Each gripper carries two small cameras in square cases, and each case needs a front; that makes 200 a year. Datum is the case's front face, on the lens's axis. The case is 40 mm square with 3 mm corners. The camera's board lies flush in it, 34.6 mm square, and must be kept from coming out. On the board stands a lens holder 15 mm square and 6 mm high, then a lens barrel 14 mm across that ends 29 mm ahead.

Two M3 screws run through lugs on the case at (-13, -23) and (23, 13), with nuts behind. The next case begins 42 mm along X from this one's axis. The lens must see freely past the front. It meets only knocks from cartons and hands, in a dry room.

The lens needs support against knocks along most of its length, but nothing in front of it. So the lid is a 5 mm plate with a cone on it that ends at 26 mm, and the barrel looks out 3 mm beyond, where the cone can't cut into the view.

The cone tapers from 34 to 22 mm across. Inside, it narrows from 30 mm, which clears the square lens holder, to 14.6 mm, which leaves 0.3 mm round the barrel. This shape suits filament printing in PETG: the lid stands on its flat rim, and the inner wall leans only 20° from upright. Eight shallow ribs run down the cone.

The plate covers the board's edges and so holds it in its recess. Two ears, 2.6 mm thick, lie over the case's lugs, and the plate is cut away round the screw heads. The ear toward the next case ends 15 mm short of it.

The part in build123d (millimetres):

```python
"""Head lid."""

import math
from typing import NamedTuple
from build123d import *

UP = (Align.CENTER, Align.CENTER, Align.MIN)
PITCH = {2: 0.4, 2.5: 0.45, 3: 0.5, 4: 0.7, 5: 0.8, 6: 1.0}
LEAD_IN = 0.5


def spaced(count, start=0):
    return [start + k * 360 / count for k in range(count)]


class Holes(NamedTuple):
    kind: str  # drill, tap, ream, counterbore, countersink or seat
    d: float
    depth: float
    way: tuple  # into the metal
    places: list
    through: bool = False

    @property
    def drilled(self):
        """Depth of the drill's full diameter in a blind hole."""
        return self.depth + {"tap": 1.6 * PITCH.get(self.d, 0), "ream": 0.7}.get(self.kind, 0)

    def moved(self, place):
        return self._replace(way=tuple((place * Pos(self.way)).position - place.position), places=[(place * Pos(p)).position for p in self.places])


def bore(*patterns):
    """Cuts these holes into the part that is being built."""
    for holes in patterns:
        with Locations(*[Plane(p, z_dir=holes.way) for p in holes.places]):
            if holes.kind == "countersink":
                Cone(holes.d / 2, holes.d / 2 - holes.depth, holes.depth, align=UP, mode=Mode.SUBTRACT)
            else:
                Cylinder(holes.d / 2, holes.depth, align=UP, mode=Mode.SUBTRACT)
            if holes.kind == "tap" and not holes.through:
                Cylinder((holes.d - PITCH[holes.d]) / 2, holes.drilled, align=UP, mode=Mode.SUBTRACT)
            if holes.kind == "ream" and not holes.through:
                Cylinder(holes.d / 2 - 0.1, holes.drilled, align=UP, mode=Mode.SUBTRACT)
            if holes.kind == "seat":
                Cone(holes.d / 2 + LEAD_IN, holes.d / 2, LEAD_IN, align=UP, mode=Mode.SUBTRACT)


SCREW_HOLE = 6
SHELL_HOLE = 3.4
HEAD = 40
LID_T = 5
LENS_D = 14
CONE, CONE_RIBS, CONE_RIB = (17, 11, 21), 8, (2, 0.7)  # radius at the lid, at the tip, length; its ribs' number, width and height
EARS = [(-13, -23), (23, 13)]
EAR_D = 7.5
EAR_LID = 2.6


def ears(start, end):
    with BuildSketch(Plane.XY.offset(start)) as sketch:
        for x, y in EARS:
            with Locations((x - math.copysign(2, x) * (abs(x) > HEAD / 2), y - math.copysign(2, y) * (abs(y) > HEAD / 2))):
                SlotCenterToCenter(4, EAR_D, rotation=90 * (abs(y) > HEAD / 2))
    extrude(sketch.sketch, end - start)


with BuildPart() as lid:
    with BuildSketch():
        RectangleRounded(HEAD, HEAD, 3)
    extrude(amount=LID_T)
    ears(0, EAR_LID)
    with Locations((0, 0, LID_T)):
        Cone(CONE[0], CONE[1], CONE[2], align=UP)
    for angle in spaced(CONE_RIBS, 180 / CONE_RIBS):
        with BuildSketch(Plane.XZ.rotated((0, 0, angle))):
            Polygon((0, LID_T), (CONE[0] + CONE_RIB[1], LID_T), (CONE[1] + CONE_RIB[1], LID_T + CONE[2]), (0, LID_T + CONE[2]), align=None)
        extrude(amount=CONE_RIB[0] / 2, both=True)
    Cone(CONE[0] - 2, LENS_D / 2 + 0.3, CONE[2], align=UP, mode=Mode.SUBTRACT)
    Hole(LENS_D / 2 + 0.3)
    bore(Holes("drill", SHELL_HOLE, LID_T, (0, 0, 1), [Vector(x, y, 0) for x, y in EARS]), Holes("drill", SCREW_HOLE + 0.4, LID_T, (0, 0, 1), [Vector(x, y, EAR_LID) for x, y in EARS]))

result = lid.part
```
